Customers bolt their own load frames to a robot base along two parallel members, using M5 screws and slot-6 nuts from above over at least 500 mm. Each member rests on two cross bars, 253 mm either side of its middle. There it is held from below by two M5 screws 16 mm apart along its length, with a 3 mm pin between them that fixes the spacing of the bars. One of the two also carries belt tighteners under it, near ±183 mm, and on top, at its rear end, the plate of the emergency stop, which takes up 290 to 340 mm from the middle and is held by two M5 screws in slot-6 nuts. The whole 150 N load may stand on one member at mid-span, and the vehicle may be no longer than 800 mm. Ten members a year are needed, for dry rooms.

The slot-6 interface leads directly to 25 × 25 mm slotted aluminium profile. The same slot on the underside takes the nuts for the cross bars and the belt tighteners, so no threads are cut.

With 150 N in the middle of a 506 mm span, the bending moment is 19 N m. The section has about 17,600 mm⁴, which gives 13 MPa and 0.3 mm of sag. A taller profile would only add mass.

I saw it to 704 mm. It runs 99 mm past the middle of each bar and stays inside the 800 mm limit. One of these ends seats the emergency stop, which a load frame must not cover; the others are free for longer load frames.

The only drilled features are two 3 mm holes in the floor of the lower slot, 506 mm apart. They are made in a jig because they set the distance between the bars. The sawn ends are brushed.

The part in build123d (millimetres):

```python
"""Top rail."""

from functools import cache
from build123d import *

EDGE = 0.4
END_BREAK = 0.2
KING_X = 253
PROFILE_W = 25
SLOT_OFFSET = 7.5
SLOT_W, SLOT_LIP, SLOT_ROOM, SLOT_DEPTH, SLOT_FLOOR = 6.2, 1.6, 11, 6.2, 6.4
CORNER_HOLE_D, CORNER_HOLE_IN, CORE_HOLE_D, CAVITY = 3.8, 3.5, 4.2, 9
TOP_RAIL_L = 704
UP = (0, 0, 1)
SIDES = (-1, 1)


def facing(at, way, x=None):
    """The place at a point whose Z looks one way."""
    return Plane(origin=at, z_dir=way, x_dir=x).location


def hole(at, along, d, depth, **more):
    return dict(at=at, along=along, d=d, depth=depth, **more)


def drill(holes):
    """Cuts a table of holes into the piece in hand: drilled to a point, then tapped, reamed or countersunk."""
    for h in holes:
        r, depth = h.get("ream", h["d"]) / 2, h["depth"]
        wall = [(r, -depth), (0, -depth - 0.6 * r)] if not h.get("flat") else [(r, -depth), (0, -depth)]
        if "tap" in h:
            mouth = [(h["tap"] / 2, 0), (h["tap"] / 2, -h["tap_depth"]), (r, -h["tap_depth"])]
        elif "countersink" in h:
            mouth = [(h["countersink"] / 2, 0), (r, r - h["countersink"] / 2)]
        else:
            mouth = [(r, 0)]
        section = Face(Wire.make_polygon([(x, 0, z) for x, z in [(0, 0), *mouth, *wall]]))
        add(facing(h["at"], -Vector(h["along"])) * Solid.revolve(section, 360, Axis.Z), mode=Mode.SUBTRACT)


def profile_section(height, cored=False):
    """Slotted profile, 25 wide: its outline, its round holes (x, y, d) and the size of its cavity."""
    w, h = PROFILE_W / 2, height / 2
    half_slot = [(SLOT_W / 2, 0), (SLOT_W / 2, SLOT_LIP), (SLOT_ROOM / 2, SLOT_LIP), (SLOT_ROOM / 2, SLOT_DEPTH - (SLOT_ROOM - SLOT_FLOOR) / 2), (SLOT_FLOOR / 2, SLOT_DEPTH)]
    slot = [(-a, d) for a, d in half_slot] + half_slot[::-1]
    rows = [0] if height == PROFILE_W else [-SLOT_OFFSET, SLOT_OFFSET]
    half = [(a, d - h) for a, d in slot] + [(w - EDGE, -h), (w, EDGE - h)] + [(w - d, y + a) for y in rows for a, d in slot] + [(w, h - EDGE), (w - EDGE, h)]
    holes = [(i * (w - CORNER_HOLE_IN), j * (h - CORNER_HOLE_IN), CORNER_HOLE_D) for i in SIDES for j in SIDES]
    cavity = (CAVITY, 6) if len(rows) > 1 else None if cored else (CAVITY, CAVITY)
    return half + [(-x, -y) for x, y in half], holes + [(0, y, CORE_HOLE_D) for y in rows if cored], cavity


def profile(shape, plane, length):
    outline, holes, cavity = shape
    with BuildSketch(plane) as section:
        Polygon(*outline, align=None)
        if cavity:
            Rectangle(*cavity, mode=Mode.SUBTRACT)
        for x, y, d in holes:
            with Locations((x, y)):
                Circle(d / 2, mode=Mode.SUBTRACT)
    extrude(section.sketch, amount=length)


TOP_RAIL_SECTION = profile_section(PROFILE_W)
TOP_RAIL_HOLES = [hole((s * KING_X, 0, SLOT_DEPTH - PROFILE_W / 2), UP, 3, 4) for s in SIDES]  # pins here space the cross bars


@cache
def make_top_rail():
    with BuildPart() as rail:
        profile(TOP_RAIL_SECTION, Plane.YZ.offset(-TOP_RAIL_L / 2), TOP_RAIL_L)
        chamfer(rail.faces().filter_by(Plane.YZ).edges(), END_BREAK)
        drill(TOP_RAIL_HOLES)
    return rail.part


result = make_top_rail()
```
